Inside a drum motor this standing housing joins the front shaft to the motor and carries a countershaft 35.25 mm off the axis. Measured from the shoulder of the front shaft, it takes that shaft's 25.035 mm end for 32 mm, with an 8 x 7 x 25 key on the side away from the countershaft, a needle bearing (20 x 26 x 16) from 0.5 mm and a 6003 bearing (17 x 35 x 10) from 41 mm for the countershaft, whose 56.3 mm wheel runs from 58 to 76 mm, and at 84 mm a motor shield with a 108 mm spigot and four M5 screws on a 117 mm circle, while an 8 mm lead tube passes from the shaft to 38 mm off the axis, opposite the wheel. The shell turning round it is bored to 130 mm, 1.5 litres of oil partly fill the space, and the load is 110 N m of bending with up to 130 N m of torque at a direct start; 2,000 a year.

The wheel decides the shape. It reaches 35.25 + 28.2 = 63.4 mm from the axis, and the shell is at 65, so no wall fits outside it. I open the side there with a window 60 wide that runs out through the flange. That side and the hub are to be proof-loaded.

At 2,000 a year a metal mould pays, and gravity casting in A356 gives sound metal for the press fits. Walls are about 5, with 2 degrees of draft.

The shaft's hub is 50 across, twice its bore, and has a keyway. Bending presses its ends with 6 × 110,000 / (25 × 32²) = 26 MPa. The 0.035 interference gives about 40, so as drawn the joint stays closed. But the fit is H7/s6, and its loosest pair, a 25.035 shaft in a 25.021 bore, keeps only 0.014 and about 16 MPa, so the ends could open. Before it is made, the bore needs limits of 24.990 and 25.005, which keep at least 0.030 and about 34 MPa. The tightest pair, a 25.048 shaft in a 24.990 bore, then has 0.058 and about 66 MPa, and in a hub of twice its bore that makes an equivalent stress of 2.33 × 66 = 155 MPa. A356 yields near 100 as cast and near 200 in T6, so the casting must be hardened to T6. The keyway's corners see more, so the hub that is proof-loaded should be a tightest pair.

The countershaft's boss merges with this hub, and each stiffens the other. All bores and the 108 register are cut in one set-up, which holds the gear centres. The flange is 126 across and clears the shell by 2 mm.

CAD program (CadQuery, mm):

```python
"""Gearbox housing."""

import math
import cadquery as cq

PINION_BEARING = (17, 35, 10)  # 6003
NEEDLE_BEARING = (20, 26, 16)  # HK2016
BORE_CLIPS = {62: (2, 65, 2.15, 7.3, 5.5), 42: (1.75, 44.5, 1.85, 5.9, 4.1), 35: (1.5, 37, 1.6, 5.4, 3.4)}  # DIN 472
SHAFT_KEY = (8, 7, 25, 4, 3.3)  # DIN 6885 A: width, height, length, depth in the shaft, depth in the hub
CLEARANCE = {3: 3.4, 4: 4.5, 5: 5.5}
STUB_D = 25
STUB_L = 32
CORE_HUB_D = 2 * STUB_D
OUTPUT_MODULE = 1.5
PINION_TEETH = 25
RIM_TEETH = 72
CENTRES = OUTPUT_MODULE * (RIM_TEETH - PINION_TEETH) / 2
CORE_D, CORE_SCREW_R, FLANGE_T, SPIGOT_D, SPIGOT_L = 126, 58.5, 7, 108, 3
CORE_SCREWS = [(CORE_SCREW_R * math.cos(a), CORE_SCREW_R * math.sin(a)) for a in map(math.radians, range(45, 360, 90))]
GEARBOX_Z, GEARBOX_L, GEARBOX_FLOOR, GEARBOX_BOSS_L, WINDOW_W, SPOTFACE_D, SPOTFACE_H = 62, 84, 8, 56, 60, 10, 0.5
GEARBOX_INSIDE_D, GEARBOX_BOSS_D, DRAFT = 86, 47, 2
NEEDLE_SEAT_D = NEEDLE_BEARING[1] - 0.03
PINION_BEARING_Z = GEARBOX_Z + 41
LEAD_IN = 0.8


def turned(corners):
    """Revolve corners given as diameter, height and, where rounded, radius."""
    points = [(d / 2, z) for d, z, *_ in corners]
    section = cq.Sketch().polygon(points + points[:1])
    for d, z, size in [corner for corner in corners if len(corner) == 3]:
        section = section.reset().vertices(cq.selectors.NearestToPointSelector((d / 2, z, 0))).fillet(size)
    return cq.Workplane("XZ").placeSketch(section.reset()).revolve(360, (0, 0, 0), (0, 1, 0))


def cylinder(d, x, start, length):
    return cq.Workplane("XY", origin=(x, 0, start)).circle(d / 2).extrude(length)


def cone(d1, d2, x, length):
    return cq.Workplane(obj=cq.Solid.makeCone(d1 / 2, d2 / 2, length, pnt=cq.Vector(x, 0, 0)))


def gearbox_hollow():
    """The room inside the gearbox casting, with the window in which the input wheel runs."""
    plan = (
        cq.Sketch()
        .circle(GEARBOX_INSIDE_D / 2)
        .push([(-CENTRES, 0)])
        .circle(GEARBOX_BOSS_D / 2, mode="s")  # boss of the output pinion
        .reset()
        .vertices("<X")
        .fillet(2)
        .reset()
    )
    hub = turned([(0, 0), (CORE_HUB_D + 10, 0), (CORE_HUB_D + 10, GEARBOX_FLOOR), (CORE_HUB_D + 2, GEARBOX_FLOOR, 3),
                  (CORE_HUB_D, STUB_L, 2), (0, STUB_L)])
    window_l = CORE_D / 2 + 5
    window = (
        cq.Workplane("XY", origin=(-window_l / 2, 0, GEARBOX_BOSS_L))
        .rect(window_l, WINDOW_W)
        .extrude(GEARBOX_L - GEARBOX_BOSS_L, taper=-DRAFT)
    )
    return (
        cq.Workplane("XY", origin=(0, 0, GEARBOX_FLOOR))
        .placeSketch(plan)
        .extrude(GEARBOX_L - GEARBOX_FLOOR, taper=-DRAFT)
        .faces("<Z")
        .edges()
        .fillet(1.5)
        .cut(hub)
        .union(window)
    )


def gearbox_casting():
    flange_z = GEARBOX_L - FLANGE_T - SPOTFACE_H
    return (
        turned([(0, 0), (96, 0), (101, flange_z, 3), (CORE_D - 0.6, flange_z), (CORE_D, GEARBOX_L), (0, GEARBOX_L)])
        .union(cone(41, 45, -CENTRES, GEARBOX_BOSS_L))
        .cut(gearbox_hollow())
    )


seat = PINION_BEARING_Z - GEARBOX_Z
keyway = cq.Workplane("XY").box(STUB_D / 2 + SHAFT_KEY[4], SHAFT_KEY[0], STUB_L, centered=(False, True, False))
groove = cylinder(BORE_CLIPS[PINION_BEARING[1]][1], -CENTRES, seat + PINION_BEARING[2], BORE_CLIPS[PINION_BEARING[1]][2])
gearbox = (
    gearbox_casting()
    .cut(cylinder(SPIGOT_D, 0, GEARBOX_L - SPIGOT_L - 0.5, SPIGOT_L + 0.5))
    .cut(cylinder(STUB_D, 0, 0, STUB_L))
    .cut(keyway)
    .cut(cylinder(NEEDLE_SEAT_D, -CENTRES, 0, GEARBOX_L))
    .cut(cylinder(PINION_BEARING[1], -CENTRES, seat, GEARBOX_BOSS_L - seat))
    .cut(groove)
)
for x, d in (0, STUB_D), (-CENTRES, NEEDLE_SEAT_D):
    gearbox = gearbox.cut(cone(d + 2 * LEAD_IN, d - 2 * LEAD_IN, x, 2 * LEAD_IN))

screws = cq.Workplane("XY").pushPoints(CORE_SCREWS)
gearbox = (
    gearbox
    .cut(screws.circle(CLEARANCE[5] / 2).extrude(GEARBOX_L))
    .cut(cq.Workplane("XY").pushPoints(CORE_SCREWS).circle(SPOTFACE_D / 2).extrude(GEARBOX_L - FLANGE_T))
)

result = gearbox
```
